A cross frame ties the two side spars of a small test rover together and stiffens its folded sheet body. Heights are from the body walls' lower edge, widths from the middle.

- The spars' inner faces are 273.7 mm apart. Each has countersunk holes for M2.5 screws at heights of 7 and 45 mm.
- The deck's inner face is 102 mm high and 153 mm wide. From its edges the sides slope down at 36.9 degrees. Leave 0.15 mm for epoxy.
- One M2.5 screw comes square through each slope, 6 mm down from the deck's edge.
- The middle 150 mm stays free up to a height of 42 mm, for boards and cables.
- Cable loops are laced to the frame near each side.
- A wheel's worst load twists one spar by 6.5 N m about its length; take it on one frame.
- Six a year.

The free middle rules out a full plate, so I make an arch with a tie across it at 45 mm, just over the cables. It is 5 mm 6061 plate, cut on the laser, which gives the sloping outline and the windows in one go. Only the screw holes in the edges need a drill jig.

The twist pulls on one of two screws 38 mm apart and presses the plate at the other: 6.5 / 0.038 = 171 N, or about 50 MPa in an M2.5. Five millimetres of plate leaves 1.25 mm beside each thread.

Tie and roof chord are 6 mm deep, with a 6 mm post between them in the middle. The feet are 12 mm wide and spread into gussets under the tie, where the twist comes in. A 14 mm eye in each gusset takes the lacing. The slope screws' holes run right through the chord.

CAD program (CadQuery, mm):

```python
"""Bulkhead. An arch with a tie, between the spars and under the deck."""

import math
import cadquery as cq

BOND_LINE = 0.15  # epoxy between the frame and the folded shell, on each side
PITCH = {2: 0.4, 2.5: 0.45, 3: 0.5, 4: 0.7, 6: 1.0}
NOSE_X = 77
SIDE_X = 141
SHOULDER = 55
DECK = 103
SKIN = 1  # sheet, and its bend radius
SPAR_T = 3
WALL = SKIN + BOND_LINE  # from the shell's outside to the frame
BULKHEAD_T = 5
CHORD = 6
TIE_Z = 45
KNEE_X = 85
POST_W = 12
BULKHEAD_SCREWS_Z, SLOPE_SCREW_DOWN = (7, 45), 6
INSIDE_CORNER = 3.2


def shifted(points, by):
    """The line through the points, moved to its right."""
    points = [cq.Vector(*p) for p in points]
    rights = [(b - a).normalized().cross(cq.Vector(0, 0, 1)) for a, b in zip(points, points[1:])]
    return [p + (m + n) * (by / (1 + m.dot(n))) for p, m, n in zip(points, rights[:1] + rights, rights + rights[-1:])]


def hole(plane, d, depth):
    return cq.Workplane(plane).circle(d / 2).extrude(-depth)


def tapped(plane, d, depth):
    """A blind thread, with its tap drill three pitches deeper."""
    return hole(plane, d, depth).union(hole(plane, d - PITCH[d], depth + 3 * PITCH[d]))


SIDE_PROFILE = [(-SIDE_X, 0), (-SIDE_X, SHOULDER), (-NOSE_X, DECK), (NOSE_X, DECK), (SIDE_X, SHOULDER), (SIDE_X, 0)]
SIDE_SLOPE = math.atan2(DECK - SHOULDER, SIDE_X - NOSE_X)


def on_slope(s):
    """The screw that holds a side slope to a bulkhead."""
    down = cq.Vector(s * math.cos(SIDE_SLOPE), -math.sin(SIDE_SLOPE), 0)
    out = cq.Vector(s * math.sin(SIDE_SLOPE), math.cos(SIDE_SLOPE), 0)
    origin = cq.Vector(s * NOSE_X, DECK, BULKHEAD_T / 2) + down * SLOPE_SCREW_DOWN - out * WALL
    return cq.Plane(origin, (0, 0, 1), out)


BULKHEAD_X = SIDE_X - WALL - SPAR_T


def roof(depth):
    _, eave, edge, *_ = shifted(SIDE_PROFILE, depth)
    return lambda x: eave.y + (edge.y - eave.y) * (-x - eave.x) / (edge.x - eave.x), -edge.x, edge.y


def both_sides(half):
    return half + [(-x, y) for x, y in half[::-1]]


(outer, edge_x, top), (_, window_x, window_top) = roof(WALL), roof(WALL + CHORD)
sill = TIE_Z + CHORD
window_end = window_x + (window_top - sill) / math.tan(SIDE_SLOPE)

outline = both_sides([
    (KNEE_X, TIE_Z),
    (BULKHEAD_X - POST_W, 2 * BULKHEAD_SCREWS_Z[0]),
    (BULKHEAD_X - POST_W, 0),
    (BULKHEAD_X, 0),
    (BULKHEAD_X, outer(BULKHEAD_X)),
    (edge_x, top),
])
window = (
    cq.Workplane("XY")
    .polyline([(CHORD / 2, sill), (window_end, sill), (window_x, window_top), (CHORD / 2, window_top)])
    .close()
    .extrude(BULKHEAD_T)
    .edges("|Z")
    .fillet(INSIDE_CORNER + 1)
)
round_holes = (
    cq.Workplane("XY")
    .pushPoints([(s * (BULKHEAD_X - POST_W - 6), TIE_Z - 7) for s in (-1, 1)])
    .circle(7)
    .extrude(BULKHEAD_T)
)
bulkhead = (
    cq.Workplane("XY")
    .polyline(outline)
    .close()
    .extrude(BULKHEAD_T)
    .edges("|Z")
    .filter(lambda e: abs(e.Center().x) < BULKHEAD_X - 1 and e.Center().y > 1)
    .fillet(8)
    .cut(window)
    .cut(window.mirror("YZ"))
    .cut(round_holes)
)
for s in (-1, 1):
    for z in BULKHEAD_SCREWS_Z:
        side = cq.Plane((s * BULKHEAD_X, z, BULKHEAD_T / 2), (0, 0, 1), (s, 0, 0))
        bulkhead = bulkhead.cut(tapped(side, 2.5, 6))
    bulkhead = bulkhead.cut(hole(on_slope(s), 2.5, CHORD + 1))

result = bulkhead
```
